- Weather lid over the battery bay of a small survey boat. Datum: centre of the deck opening, on the deck's surface.
- It covers a raised rim, 292 × 278 mm outside and 9.8 mm high, carrying a foam seal 8 mm tall. The seal needs 2.8 mm of squeeze and pushes back with about 60 N.
- A hinge leaf lies on top, 19 mm above the deck, with two M4 screws at x = ±9, 109 mm forward.
- A handle has two M6 ends at x = ±61, 107 mm aft. It may lift the whole boat: 265 N.
- Two latch keepers take M4 screws on the after side at x = ±67 and ±113, 8 mm up.
- A stiffening frame, 240 × 192 mm, is glued underneath.
- Room: flat deck 320 mm wide; hinge block 149 mm forward; latch posts 181 mm aft.
- Sun, rain and jets of water (IP66). 60 a year.

The lid has to clear the rim, press evenly on the seal and live in the sun. At 60 a year, ASA sheet drawn over a raised tool gives a weatherproof tray without an injection mould.

The foot is 310 × 296 mm, which leaves about 5 mm around the rim and fits between the hinge block and the latch posts. The sides lean 5° so that the part releases from its tool.

The tray is 17.5 mm high and its wall 4 mm. With the top at 19 mm, the underside is 15 mm above the deck. The free seal reaches 17.8 mm, so it is squeezed by 2.8 mm. The skirt stops 1.5 mm above the deck, which leaves the closing force on the seal.

The top edge is rounded by 6 mm. All eight holes are drilled in a jig after trimming: two of 6.6 mm for the handle, two of 4.5 mm for the hinge and four of 4.5 mm in the after skirt. The handle's and the hinge's holes lie inside the seal and open into the battery bay, so each needs a bonded sealing washer under its nut, against the lid's underside, to keep out jets of water. Those in the skirt lie outside the seal.

The part in build123d (millimetres):

```python
"""Hatch. Its origin is the centre of the skirt's foot, 1.5 mm above the brief's datum; x to port, y aft, z up.

Places below are the boat's, in which that datum lies at x = 0, y = 225, z = 666; hatch_holes brings them to the hatch's origin.
"""

import functools
import math
from build123d import *

deck_z = 666
hatch_y, hatch_w, hatch_l, hatch_r = 225, 310, 296, 18
hatch_z, hatch_h, hatch_wall, hatch_draft = deck_z + 1.5, 17.5, 4, 5
hatch_top = hatch_z + hatch_h
handle_y = 332
handle_span = 122
leaf_screws = [(x, 116) for x in (9, -9)]
catch_xs = (90, -90)
keeper_pitch = 46
keeper_screw_z = 674
clear = {3: 3.4, 4: 4.5, 5: 5.5, 6: 6.6, 8: 9}


def tan(degrees):
    return math.tan(math.radians(degrees))


def facing(at, way, x_dir=None):
    return Location(Plane(at, x_dir=x_dir, z_dir=way))


@functools.cache
def hatch_body(wall=0, past=0):
    with BuildPart(mode=Mode.PRIVATE) as body:
        grow = 2 * (past * tan(hatch_draft) - wall)
        with BuildSketch(Plane.XY.offset(-past)):
            RectangleRounded(hatch_w + grow, hatch_l + grow, hatch_r + grow / 2)
        extrude(amount=hatch_h + past - wall, taper=hatch_draft)
        fillet(body.faces().sort_by(Axis.Z)[-1].edges(), 6 - wall)
    return body.part


sides = (1, -1)  # port, starboard
on_hatch = lambda x, y: Pos(x, y, hatch_top)
on_skirt = lambda x: facing((x, hatch_y + hatch_l / 2 - (keeper_screw_z - hatch_z) * tan(hatch_draft), keeper_screw_z), (0, 1, tan(hatch_draft)), (1, 0, 0))
handle_feet = [(s * handle_span / 2, handle_y) for s in sides]
keeper_screws = [on_skirt(x + way * keeper_pitch / 2) for x in catch_xs for way in (1, -1)]
hatch_holes = [(Pos(0, -hatch_y, -hatch_z) * p, d) for p, d in
               [*((on_hatch(*p), clear[6]) for p in handle_feet), *((on_hatch(*p), clear[4]) for p in leaf_screws), *((p, clear[4]) for p in keeper_screws)]]


def bores(holes):
    return [place * Solid.make_cylinder(d / 2, 12, Plane.XY.offset(-6)) for place, d in holes]


with BuildPart() as hatch:
    add(hatch_body())
    add(hatch_body(hatch_wall, 1), mode=Mode.SUBTRACT)
    add(bores(hatch_holes), mode=Mode.SUBTRACT)

result = hatch.part
```
